In the head of a plating cell, each die hangs on a 1.2 mm copper wire. This hand screw clamps the wire in a metal post, for position and for electrical contact. Distances are radii from the head's axis.

- The head's plastic wall is at 42.5 mm. A reamed 8.5 mm hole with a flared mouth leads inward from it.
- The post's face is at 26.5 mm. Its M5 thread runs in to 19 mm, and a 4.2 mm hole continues to the wire.
- The wire's outer side is at 18.4 mm. Without a wire, the screw may travel to 17.3 mm.
- Clamp force 200 N, by wet fingers, without tools.
- Rinse water must not reach the post along the hole.
- Outside the wall, 26 mm across is free; the lid's edge and other fittings are close by.
- 900 a year; handled daily, with salty splashes.

Force first: 200 N on an M5 thread takes about 0.2 × 0.005 × 200 = 0.2 Nm. On a 25 mm head that is 16 N at the rim, easy for two fingers, and twenty flutes keep wet ones from slipping. It is a round part throughout, so I turn it from stainless 303, which machines well and stands splashes that are soon rinsed off, and then cut the flutes.

From the head's underside to the tip it measures 27 mm, so with a wire clamped the head stands about 3 mm off the wall. Without one, the tip stops on the post before the head can touch.

The M5 thread engages by 5 mm. A 3.5 mm dog point, 3 mm long, passes the 4.2 mm hole and presses on the wire without marking the thread.

The 8 mm neck has a groove with a 6.1 mm root. In the 8.5 mm hole it squeezes a 1.5 mm O-ring to 1.2 mm, which shuts out rinse water.

The model, in CadQuery:

```python
"""Thumb screw, along z: the underside of its own head is at z = 0, and its tip at z = -27. With a wire clamped, z = 0 lies at radius 45.4, and +z points outward."""

import math
import cadquery as cq

EDGE = 0.5  # broken edges and lead-ins
CORD_FITTED = 1.2
CORD_GROOVE = 2
THUMB_D = 25
THUMB_T = 6.5
THUMB_DOME = 3.5
THUMB_FLUTES, THUMB_FLUTE_D, THUMB_FLUTE_R = 20, 2.5, 12.7
THUMB_NECK_D, THUMB_NECK_L, THUMB_L, THUMB_HOLE, THUMB_RELIEF = 8, 16.5, 27, 8.5, (3.9, 1.5)
THUMB_RING_Z = -12.5
THUMB_THREAD = 5
THUMB_POINT = (3.5, 3)


def dome_radius(d, height):
    return (d * d / 4 + height**2) / (2 * height)


THUMB_THREAD_Z = (THUMB_POINT[1] - THUMB_L, -THUMB_NECK_L - THUMB_RELIEF[1])
THUMB_ROOT, THUMB_GROOVE_Z = THUMB_HOLE / 2 - CORD_FITTED, THUMB_RING_Z - CORD_GROOVE / 2
THUMB_SECTION = [
    (THUMB_D / 2, EDGE),
    (THUMB_D / 2 - EDGE, 0),
    (THUMB_NECK_D / 2, 0),
    (THUMB_NECK_D / 2, THUMB_GROOVE_Z + CORD_GROOVE),
    (THUMB_ROOT, THUMB_GROOVE_Z + CORD_GROOVE),
    (THUMB_ROOT, THUMB_GROOVE_Z),
    (THUMB_NECK_D / 2, THUMB_GROOVE_Z),
    (THUMB_NECK_D / 2, -THUMB_NECK_L + 0.3),
    (THUMB_NECK_D / 2 - 0.3, -THUMB_NECK_L),
    (THUMB_RELIEF[0] / 2, -THUMB_NECK_L),
    (THUMB_RELIEF[0] / 2, THUMB_THREAD_Z[1]),
    (THUMB_THREAD / 2, THUMB_THREAD_Z[1]),
    (THUMB_THREAD / 2, THUMB_THREAD_Z[0]),
    (THUMB_POINT[0] / 2, THUMB_THREAD_Z[0] - EDGE),
    (THUMB_POINT[0] / 2, -THUMB_L + 0.3),
    (THUMB_POINT[0] / 2 - 0.3, -THUMB_L),
    (0, -THUMB_L),
]

crown = dome_radius(THUMB_D, THUMB_DOME)
top = THUMB_T + THUMB_DOME
dome_middle = (THUMB_D / 4, top - crown + math.sqrt(crown**2 - (THUMB_D / 4) ** 2))

screw = (
    cq.Workplane("XZ")
    .moveTo(0, top)
    .threePointArc(dome_middle, (THUMB_D / 2, THUMB_T))
    .polyline(THUMB_SECTION, includeCurrent=True)
    .close()
    .revolve(360, (0, 0, 0), (0, 1, 0))
)
flutes = (
    cq.Workplane("XY")
    .polarArray(THUMB_FLUTE_R, 0, 360, THUMB_FLUTES)
    .circle(THUMB_FLUTE_D / 2)
    .extrude(THUMB_L, both=True)
)

result = screw.cut(flutes)
```
